A toy dinosaur shows a row of metallic-looking upper teeth, with an arch of the same look round its throat. Children will put fingers there.

Datum: front peg in the head; x rearward, z up, y from the middle plane; mm.
- Head: two pegs, 2.2 across, at x 0 and x 24, both z 0. Each crosses a gap 2 wide on the middle plane.
- Room inside the lips, half width: 11 at x -14, 16 at x -5, 22 at x 18, 26 at x 33; the front wall is at x -21.
- Throat piece: hangs from the roof of the mouth. It is 36.6 wide, its top is at z -6.5, its front at x 31.7, and two 2.2 screws enter from above at x 38, y ±9. A sprue stub, 1.5 across, stands on its top at x 35.1.
- Lower teeth, with the jaw shut: their tips reach up to between z -20 and -18.6, and to z -16.5 from x 20 to 23. At x -1.5 a gap between them goes down to z -24.7.
- Load: 70 N downward for ten seconds.
- No sharp points or edges.
- Yearly need: 60,000.

Teeth, roof of the mouth and throat arch are one piece, so there is one item to spray and one to hang. It is moulded in ABS, which takes the silver paint well, and the mould opens up and down.

Two tabs, 6 mm wide and 1.6 thick, rise from the roof into the gaps. Side pins in the mould form their 2.3 mm eyes. Pulled at the front teeth, 20 mm ahead, the front one carries 70 x 44 / 24 = 128 N over 5.9 mm², or 22 MPa, to be tested.

The teeth are cut from a wall that follows the lips, 2.6 mm thick at the root. Draft on both faces thins it to about 1.7 mm at the longest tips, 13.5 mm down. Each tip ends in a flat at least 1 mm long, so none is a point. With the jaw shut, the longest, at z -20, drop into the gap between the lower teeth at x -1.5; the others stay above the lower teeth, by 0.5 mm at the closest, near x 22. 

The arch is 1.6 mm thick at the roof, thins with its draft to 1.1 mm at its feet, and stands 0.2 mm ahead of the throat piece. Behind it the roof has two 2.4 mm screw holes and a 3 mm hole that clears the stub.

The model, in build123d:

```python
"""Upper teeth. The axes run as in the brief, but the front peg lies at x -126, z 171."""

import math
from build123d import *

PIN_DRAFT = 0.7
THIN = 1.6  # inner mouldings
CLEAR_D = 2.4
PEG_D = 2.2
TAB_W = 6
TAB_T = 1.6
RIB_COVE = 0.5
PALATE_Z, TOOTH_ROOT = 164.5, 2.6
UPPER_ROW = [(-146.5, 4.8), (-139, 9.3), (-129, 14.4), (-119, 17.4), (-108, 20), (-98, 21.3), (-85, 21.5)]
UPPER_EDGE = [(-150, 157.5), (-145, 157.5), (-143.5, 162), (-141.5, 154.5), (-140.5, 154.5), (-137.5, 158.5), (-136, 152.3), (-135, 152.3), (-131, 156.5), (-128, 151), (-126.5, 151), (-123, 159.5),
              (-118.5, 154), (-117.5, 154), (-114, 160), (-111, 155.7), (-110, 155.7), (-107, 159.5), (-104, 155), (-103, 155), (-99.5, 157.7), (-97.8, 156.3), (-96.7, 154.3), (-96.2, 151.5),
              (-96, 140), (-89, 140), (-88, 160)]
PALATE_TABS = [(-126, 171), (-102, 171)]
FRAME_X, FRAME_Z = (-96.1, -94.5), 140.5  # the upper row ends in an arch round the throat: front and rear, foot
FRAME_OPENING = (17.8, 155.5, 6)  # half its width, its top, the radius of its corners
THROAT_X = -91.5
THROAT_SCREWS = [(-88, -9), (-88, 9)]
THROAT_SPRUE = (THROAT_X + 0.6, 0)  # its stub stands free in a hole of the palate
SIDE = Plane.XZ  # u along x, v along z, height toward -y


def slope(degrees):
    return math.tan(math.radians(degrees))


def facing(loop):
    return sum(((a[0] - loop[0][0]).cross(b[0] - loop[0][0]) for a, b in zip(loop, loop[1:])), Vector()).normalized()


def inward(loop, closed):
    """For each corner of a flat polygon, the move that takes its sides in by 1."""
    normal, points = facing(loop), [p for p, _ in loop]
    sides = [normal.cross((b - a).normalized()) for a, b in zip(points, points[1:] + points[:1])]
    moves = [(a + b) / max(1 + a.dot(b), 0.05) for a, b in zip(sides[-1:] + sides, sides)]
    if not closed:
        chord = (points[-1] - points[0]).normalized()
        moves[0], moves[-1] = chord / chord.dot(sides[0]), chord / chord.dot(sides[-2])
    return moves


def ring(outline, height, inset=0.0, at=SIDE):
    """An outline of (u, v) or (u, v, r) at that height, drawn in by inset."""
    loop = [(at.from_local_coords((p[0], p[1], height)), p[2] if len(p) > 2 else 0) for p in outline]
    return [(p + move * inset, r) for (p, r), move in zip(loop, inward(loop, True))]


def sewn(faces):
    solid = Solid(Shell(faces))
    return solid if solid.volume > 0 else Solid(solid.wrapped.Reversed())


def turned(profile, at=SIDE, centre=(0, 0)):
    """A round body from (radius, height) points, standing on that plane."""
    origin = at.from_local_coords((*centre, 0))
    return Solid.revolve(Face(Wire.make_polygon([origin + at.y_dir * r + at.z_dir * h for r, h in profile])), 360, Axis(origin, at.z_dir))


def post(centre, d, base, top, draft=PIN_DRAFT, at=SIDE):
    """A round post or pin, d across at base; it grows toward top by the draft (below 0: it shrinks)."""
    return turned([(0, base), (d / 2, base), (d / 2 + abs(top - base) * slope(draft), top), (0, top)], at, centre)


def block(outline, base, top, draft=PIN_DRAFT, at=SIDE):
    """A sharp-cornered outline at base; it grows toward top by the draft (below 0: it shrinks)."""
    loops = [[p for p, _ in ring(outline, h, -abs(h - base) * slope(draft), at)] for h in (base, top)]
    sides = [[loops[0][k - 1], loops[0][k], loops[1][k], loops[1][k - 1]] for k in range(len(outline))]
    return sewn([Face(Wire.make_polygon(points)) for points in (*loops, *sides)])


def upright(outline, base, top, draft=PIN_DRAFT):
    return block(outline, base, top, draft, Plane.XY)


def box(u0, u1, v0, v1):
    return [(u0, v0), (u1, v0), (u1, v1), (u0, v1)]


def both(half):
    """A whole outline from its half on one side of v = 0."""
    return [*half, *((p[0], -p[1], *p[2:]) for p in half[::-1] if p[1])]


def tab(at, root):
    """A flat tab on the middle plane, from the height root to its eye at (x, z)."""
    return upright(box(at[0] - TAB_W / 2, at[0] + TAB_W / 2, -TAB_T / 2, TAB_T / 2), at[1] + math.copysign(TAB_W / 2, at[1] - root), root)


def eye(at, reach=2):
    return post(at, PEG_D + 0.1, -reach, 2, 0)


def tooth_row(plan, edge, root, tip, floor):
    """A row of teeth on its plate: a tapering wall round the plan, open at the back, cut to the edge."""
    way, back = math.copysign(1, tip - root), edge[-1][0] + 9
    reaching = both([*plan[:-1], (back, plan[-1][1] + 0.5)])
    with BuildPart() as room:
        add(upright([(p.X, p.Y) for p, _ in ring(reaching, 0, TOOTH_ROOT, Plane.XY)], root, tip + way, 1.5))
        fillet(room.edges().filter_by_position(Axis.Z, root - 0.1, root + 0.1), RIB_COVE)
    with BuildPart() as row:
        add(upright(both(plan), root - way * floor, tip, -2))
        add(room.part, mode=Mode.SUBTRACT)
        add(block([*edge, (back, edge[-1][1]), (back, tip + 5 * way), (edge[0][0], tip + 5 * way)], -40, 40, 0), mode=Mode.SUBTRACT)
        notch = [(0, edge[0][1] - way * 4.5), (3.2, edge[0][1] + way * 0.3), (-3.2, edge[0][1] + way * 0.3)]
        add(block(notch, plan[0][0] - 2, plan[0][0] + 4, 0, Plane.YZ), mode=Mode.SUBTRACT)
    return row.part


def throat_frame():
    half, top, r = FRAME_OPENING
    with BuildSketch(Plane.YZ.offset(FRAME_X[0] - 1)) as opening:
        Polygon((-half - 0.5, FRAME_Z - 1), (half + 0.5, FRAME_Z - 1), (half, top), (-half, top), align=None)
        fillet(opening.vertices().group_by(Axis.Y)[-1], r)
    wide = UPPER_ROW[-1][1] - TOOTH_ROOT / 2
    return upright(box(*FRAME_X, -wide, wide), PALATE_Z + 0.5, FRAME_Z, -0.6).cut(Solid.extrude(opening.sketch.face(), (5, 0, 0)))


with BuildPart() as teeth:
    add(tooth_row(UPPER_ROW, UPPER_EDGE, PALATE_Z, 139, THIN))
    add(throat_frame())
    add([tab(at, PALATE_Z + 1) for at in PALATE_TABS])
    add([eye(at) for at in PALATE_TABS], mode=Mode.SUBTRACT)
    add([post(at, CLEAR_D, PALATE_Z - 1, PALATE_Z + 3, 0, Plane.XY) for at in THROAT_SCREWS], mode=Mode.SUBTRACT)
    add(post(THROAT_SPRUE, 3, PALATE_Z - 1, PALATE_Z + 3, 0, Plane.XY), mode=Mode.SUBTRACT)

result = teeth.part
```
